A potentiometer hangs under a servo's aluminium deck and must be held on the output axis without turning. With the deck's underside as datum, there is a round pocket below it, 16.9 mm across. In the deck are a central hole, 7.5 mm across and 1.7 mm deep, and a second one, 3.5 mm across and 1.4 mm deep, 6.2 mm from the axis. The potentiometer is 15 mm across and 5 mm thick, with a 0.3 mm bevel round its front edge, and its front should lie 1.0 mm below the deck. From that front rise a central bush, 5.5 mm across and 2.4 mm high, and a locating tab, 1.6 mm across and 1.6 mm high, at 6.2 mm radius. A spring presses on its back with about 20 N, and the shaft may be 0.1 mm off the axis. Yearly number: 5,000.

The potentiometer's bush and tab are smaller than the deck's holes, so this part has to fill the difference and carry position from one to the other. I make it a cup, moulded in PA6-GF30, which is stiff.

A neck, 7.4 mm across and 1.5 mm high, enters the central hole and takes the bush in a 5.6 mm bore. Each fit has 0.05 mm a side, so at the drawn sizes the shaft is at most 0.1 mm off. A hollow peg of 3.4 mm at 6.2 mm radius does the same for the tab and stops rotation.

That 0.1 mm is all that is allowed, and moulding tolerance comes on top. Before the mould is made, the neck must grow to 7.45 mm and its bore shrink to 5.55 mm, each ±0.03 mm. With the deck's hole and the bush true to size, the two fits then let the shaft at most 0.08 mm off, and 0.02 mm is left for a bore off the neck's centre, a wide hole and a thin bush together. A bush over 5.52 mm would not enter the tightest bore. So measure holes and bushes before the mould is cut, and shift neck and bore by as much as these differ from 7.5 and 5.5 mm.

The floor is 1.0 mm thick and sets the sensor's height. The cup's wall is 0.7 mm at the rim and only 4.6 mm deep, so the sensor's back stands 0.4 mm out and the spring presses on it, not on the cup. Cup, neck and peg taper one way from the rim, so a plain two-plate mould is enough.

The part in build123d (millimetres):

```python
"""Sensor holder. A cup round the potentiometer; its neck and peg enter the deck.

z = 0 is the potentiometer's front, 1.0 mm below the deck's underside; +Z points up into the deck.
"""

from build123d import *

DRAFT = 0.6
SENSOR_BORE = 16.9
EDGE_R = 0.3
SEAT_FIT = 0.05
POT_D = 15.0
POT_H = 5.0
POT_BUSH_D = 5.5
PEG_R, PEG_D, PEG_H, TAB_D = 6.2, 3.4, 1.2, 1.6
NECK_D, NECK_H, HOLDER_PLAY, HOLDER_T, HOLDER_DEPTH = 7.4, 1.5, 0.15, 1.0, POT_H - 0.4
UP = (Align.CENTER, Align.CENTER, Align.MIN)


def drafted(sketch, z0, z1, angle=DRAFT):
    """A prism that has the sketch's size at z0 and narrows toward z1."""
    prism = Solid.extrude(sketch.face().translate((0, 0, z0)), (0, 0, z1 - z0))
    walls = prism.faces().filter_by(lambda f: abs(f.normal_at().Z) < 0.5)
    return prism.draft(walls, Plane((0, 0, z0), z_dir=(0, 0, z1 - z0)), angle)


def disc(d, x=0.0, y=0.0):
    with BuildSketch() as outline:
        with Locations((x, y)):
            Circle(d / 2)
    return outline.sketch


def holder_outside():
    with BuildPart() as holder:
        add(drafted(disc(SENSOR_BORE - HOLDER_PLAY), -HOLDER_DEPTH, HOLDER_T))
        add(drafted(disc(NECK_D), HOLDER_T, HOLDER_T + NECK_H, 1))
        chamfer(holder.faces().sort_by(Axis.Z)[-1].edges(), 0.2)
        add(drafted(disc(PEG_D, PEG_R), HOLDER_T, HOLDER_T + PEG_H, 1))
    return holder.part


def holder_room():
    with BuildPart() as room:
        add(drafted(disc(POT_D + 2 * HOLDER_PLAY), -HOLDER_DEPTH, 0))
        fillet(room.edges().sort_by(Axis.Z)[-1], EDGE_R)
        Cylinder(POT_BUSH_D / 2 + SEAT_FIT, HOLDER_T + NECK_H, align=UP)
        with Locations((PEG_R, 0, 0)):
            Cylinder(TAB_D / 2 + SEAT_FIT, HOLDER_T + PEG_H, align=UP)
    return room.part


with BuildPart() as holder:
    add(holder_outside())
    add(holder_room(), mode=Mode.SUBTRACT)

result = holder.part
```
